We need the side beam of a pallet conveyor, 600 a year. One chain runs along its top and returns inside it. Heights are from the beam's underside; y is from its mid-length, toward the drive.

- Chain pins run at heights 106.6 and 17.4. The plastic covers are 23.5 wide, reach 9 outward from the pins and 6.2 inward.
- A wear strip 34.2 wide with a 14.2 high deck lies under the top run, its base at 82. A strip 34.2 × 12 lies under the return run, its base at 2.5; the covers slide in its trough, 25 wide over a 5.85 floor. Both slide in endways and must stay captive.
- End plates stand 40 apart and clamp both sides with M6 screws at y ±736.1, heights 40 and 66.
- Dowels of 6 enter at y 736.1, heights 20 and 76.35. An 8 mm pin crosses at y −730.1, height 88.
- The idler plates stop on the end at y −748. Idler teeth, 7.2 wide and 96 across, turn about an axis at height 62, which may come to y −785.6.
- Stands bolt on with M6 anywhere along the sides.
- Load: 100 kg spread along the top; 2.7 kN lengthwise in a jam. Indoors.

Stands at any position call for continuous nut slots, and both strips need captive channels. All of that is constant along the length, so one extrusion in 6063-T6 does it; 600 beams use about 900 m a year.

The section is 40 × 100, just under the top covers. The upper channel is 35 wide with a 25 mouth under 3 mm lips; the lower one has a 22 mouth. Each side has two slots, 6.2 at the mouth and 10.4 × 6 behind 2.5 mm lips, which hold M6 nuts from turning.

The length is 1,496. After sawing, the upper channel's floor gets a relief 12 wide and 12 long at the idler end. The teeth reach about 7 mm in at that height when the idler is slackened.

Dowel holes are 6.05, for a sliding fit, and the cross hole is 8.2. They go through both walls, so one beam serves either row. The upper dowel hole lies in the 6.3 mm between two webs. The beam is anodised.

The model, in FreeCAD:

```python
"""Rail."""

import math

import FreeCAD as App
import Part
from FreeCAD import Vector

PITCH = 12.7
LINKS = 274
TEETH = 22
RUN_LINKS = (LINKS - TEETH) // 2
AXIS_Y = RUN_LINKS * PITCH / 2
RAIL_W = 40
RAIL_H = 100
RAIL_L = 1496
RAIL_WALL = 2.5
RAIL_CORNER_R = 0.4
TOP_MOUTH = 25
TOP_LIP = 3
TOP_FLOOR_Z = 82
RETURN_MOUTH = 22
RETURN_ROOF_Z = 26.5
CHANNEL_W = RAIL_W - 2 * RAIL_WALL
TOOTH_RELIEF = 12  # room for the idler's teeth when it is slackened
SLOT_ZS = (40, 66)
SLOT_MOUTH = 6.2
SLOT_CAVITY = (6, 10.4)
SLOT_DEPTH = 11
SLOT_WALL = 2
PLATE_SCREW_Y = -64
DOWEL_ZS = (20, (SLOT_ZS[1] + SLOT_CAVITY[1] / 2 + SLOT_WALL + TOP_FLOOR_Z - RAIL_WALL) / 2)  # both clear the rail's webs
DOWEL_HOLES = (5.98, 6.05)  # reamed: tight in the plate, sliding in the rail
CROSS_HOLE_D = 8.2
CROSS_PIN_Y = -70
CROSS_PIN_Z = 88


def slot_points(profile):
    """Right-hand points of both slots, upwards, from (depth, half height) pairs."""
    points = []
    for z in SLOT_ZS:
        points += [(RAIL_W / 2 - depth, z - half) for depth, half in profile]
        points += [(RAIL_W / 2 - depth, z + half) for depth, half in reversed(profile)]
    return points


def extrusion(right):
    """Full-length prism of a right half profile and its mirror image, corners rounded."""
    points = right + [(-x, z) for x, z in reversed(right)]
    corners = [Vector(x, -RAIL_L / 2, z) for x, z in points]
    arcs = []
    for i, corner in enumerate(corners):
        before = (corners[i - 1] - corner).normalize() * RAIL_CORNER_R
        after = (corners[(i + 1) % len(corners)] - corner).normalize() * RAIL_CORNER_R
        middle = corner + (before + after) * (1 - math.sqrt(0.5))
        arcs.append((corner + before, middle, corner + after))
    edges = []
    for i, (start, middle, end) in enumerate(arcs):
        edges.append(Part.LineSegment(arcs[i - 1][2], start).toShape())
        edges.append(Part.Arc(start, middle, end).toShape())
    return Part.Face(Part.Wire(edges)).extrude(Vector(0, RAIL_L, 0))


cavity_d, cavity_h = SLOT_CAVITY

# Slots for ISO 4032 and DIN 557 M6 nuts
slot = [
    (0, SLOT_MOUTH / 2),
    (RAIL_WALL, SLOT_MOUTH / 2),
    (RAIL_WALL, cavity_h / 2),
    (RAIL_WALL + cavity_d, cavity_h / 2),
    (RAIL_WALL + cavity_d, SLOT_MOUTH / 2),
    (SLOT_DEPTH, SLOT_MOUTH / 2),
]
slot_wall = [
    (RAIL_WALL, cavity_h / 2 + SLOT_WALL),
    (RAIL_WALL + cavity_d + SLOT_WALL, cavity_h / 2 + SLOT_WALL),
    (RAIL_WALL + cavity_d + SLOT_WALL, SLOT_MOUTH / 2 + SLOT_WALL),
    (SLOT_DEPTH + SLOT_WALL, SLOT_MOUTH / 2 + SLOT_WALL),
]

# Return channel, core and top channel
return_channel = [
    (CHANNEL_W / 2, RETURN_ROOF_Z),
    (CHANNEL_W / 2, RAIL_WALL),
    (RETURN_MOUTH / 2, RAIL_WALL),
    (RETURN_MOUTH / 2, 0),
]
core = [
    (CHANNEL_W / 2, RETURN_ROOF_Z + RAIL_WALL),
    *slot_points(slot_wall),
    (CHANNEL_W / 2, TOP_FLOOR_Z - RAIL_WALL),
]
top_channel = [
    (TOP_MOUTH / 2, RAIL_H),
    (TOP_MOUTH / 2, RAIL_H - TOP_LIP),
    (CHANNEL_W / 2, RAIL_H - TOP_LIP),
    (CHANNEL_W / 2, TOP_FLOOR_Z),
]
outline = return_channel + [(RAIL_W / 2, 0)] + slot_points(slot) + [(RAIL_W / 2, RAIL_H)] + top_channel
rail = extrusion(outline).cut(extrusion(core))

relief_r = TOOTH_RELIEF / 2
relief_z = TOP_FLOOR_Z - RAIL_WALL
relief = Part.makeBox(
    TOOTH_RELIEF, 2 * relief_r, RAIL_WALL, Vector(-relief_r, -RAIL_L / 2 - relief_r, relief_z)
).fuse(Part.makeCylinder(relief_r, RAIL_WALL, Vector(0, -RAIL_L / 2 + relief_r, relief_z)))
rail = rail.cut(relief.removeSplitter())

# Pin holes through both walls, so that a rail serves either row
holes = [(DOWEL_HOLES[1], AXIS_Y + PLATE_SCREW_Y, z) for z in DOWEL_ZS]
holes.append((CROSS_HOLE_D, -AXIS_Y - CROSS_PIN_Y, CROSS_PIN_Z))
for d, y, z in holes:
    rail = rail.cut(Part.makeCylinder(d / 2, RAIL_W, Vector(-RAIL_W / 2, y, z), Vector(1, 0, 0)))

result = rail
Part.show(result)
```
